Please design the retainer that keeps a servo motor's front bearing in its flange. Heights are from the flange's bearing hub face, toward the rotor.

The bearing's outer ring is 52 across and stands 0.2 out of its seat. Its flat end face runs from 42.6 to 50.8 in diameter. The inner ring, 29.4 across, turns and must stay free, as must a 28 mm shaft collar behind it.

Round the seat the flange has four bosses with M4 threads, 9 deep, on a 64 circle at 45°. Their faces are level with the hub's. The housing surrounds all this with a bore of 92. The stator's potted coil ends begin at 6.0, but three plastic pegs, 1.9 across at radius 43.7, stand out of them to 2.0.

The shaft can push the bearing rearward with 200 N. It is greased and dry inside, at about 100 °C. 5,000 are needed a year.

A flat ring with four holes is enough, so it is pierced and blanked from S355 sheet, tumbled and zinc plated.

The bore is 45. It covers 2.9 of the outer ring's end face and stays 7.8 clear of the turning inner ring. The outside is 76, which leaves 3.7 of metal beyond each 4.5 screw hole and about 5 to the plastic pegs.

The ring rests on the bearing, 0.2 above the bosses. Tightening the screws therefore always clamps the outer ring and never bottoms on the flange first. The push of 200 N is only 50 N a screw.

Height decides the thickness. With 2.5 of sheet, the 0.2 gap and button heads of 2.2, the stack reaches 4.9 and leaves 1.1 to the coil ends. M4 x 10 screws then have 7.3 in the thread.

The model, in FreeCAD:

```python
"""Bearing cap. Z = 0 is its face on the bearing, 0.2 above the flange's hub face, and Z points toward the rotor."""

from math import cos, radians, sin

import FreeCAD as App
import Part
from FreeCAD import Vector

CLEARANCE = {2.5: 2.9, 3: 3.4, 4: 4.5}
CAP_D = 76
CAP_BORE = 45
CAP_T = 2.5
CAP_CIRCLE = 64


def polar(radius, angle):
    return radius * cos(radians(angle)), radius * sin(radians(angle))


CAP_SCREWS = [polar(CAP_CIRCLE / 2, 45 + 90 * k) for k in range(4)]

cap = Part.makeCylinder(CAP_D / 2, CAP_T)
cap = cap.cut(Part.makeCylinder(CAP_BORE / 2, CAP_T + 2, Vector(0, 0, -1)))
for x, y in CAP_SCREWS:
    cap = cap.cut(Part.makeCylinder(CLEARANCE[4] / 2, CAP_T + 2, Vector(x, y, -1)))

result = cap
Part.show(result)
```
